Datum: the middle of the circuit board.

- Holds the motor control board upright in a robot's chest.
- Board: 130 by 90 mm, with four M3 holes on 120 by 80 mm. Its solder side needs 5 mm or more of air.
- Frame: two upright 20 mm aluminium profiles with their centre lines 85 mm to the left and right. Their rear faces lie in one plane. M4 nuts slide in the slots to any height.
- Load: plugs are pushed straight onto the board. Take 30 N.
- Indoors, with gentle shaking from driving.
- 100 robots a year, one in each.

A flat plate across the two profiles does the whole job, so there is nothing to bend: 3 mm 5052 aluminium, laser-cut, 186 by 100 mm. It ends 2 mm inside the profiles' outer faces.

Four 4.5 mm holes at 170 by 70 mm meet the sliding nuts. Four 4.2 mm holes, reamed after cutting, take clinched standoffs under the board's own holes. The standoffs are 10 mm long with the 3 mm of sheet that they sit in, so the solder side has 7 mm of air, 2 mm more than it needs.

A 90 by 56 mm window in the middle takes out about 40 g. What remains there is two strips of 22 mm. A plug pushed home near a corner puts almost all of its 30 N on one strip, 25 mm from the screw: 30 × 25 / 33 mm³ is 23 MPa at most, far below the sheet's yield.

The model, in build123d:

```python
"""Board carrier, drawn lying flat: y is up in the robot.

The origin is the middle of the face that lies on the profiles. The board's middle is straight above it, with the solder side at z = 10.
"""

from build123d import *

CLEAR = {2.5: 2.9, 3: 3.4, 4: 4.5, 5: 5.5, 6: 6.6}
SHEET = 3
FRONT_POST = (85, -15)
JOINT_BOARD = (130, 90)
BOARD_INSET = 5
STANDOFF_D = 4.2
CUT = Mode.SUBTRACT


def corners(w, h, x=0, y=0):
    return [(x + i * w / 2, y + j * h / 2) for i in (1, -1) for j in (1, -1)]


JOINT_HOLES = corners(*(size - 2 * BOARD_INSET for size in JOINT_BOARD))


def punch(d, points):
    """Round holes, to be taken from a plate's sketch."""
    return Compound([Face(Wire.make_circle(d / 2, Plane((x, y, 0)))) for x, y in points])


with BuildPart() as part:
    with BuildSketch():
        RectangleRounded(2 * FRONT_POST[0] + 16, JOINT_BOARD[1] + 10, 6)
        RectangleRounded(90, 56, 10, mode=CUT)
        add(punch(CLEAR[4], corners(2 * FRONT_POST[0], 70)), mode=CUT)
        add(punch(STANDOFF_D, JOINT_HOLES), mode=CUT)
    extrude(amount=SHEET)

result = part.part
```
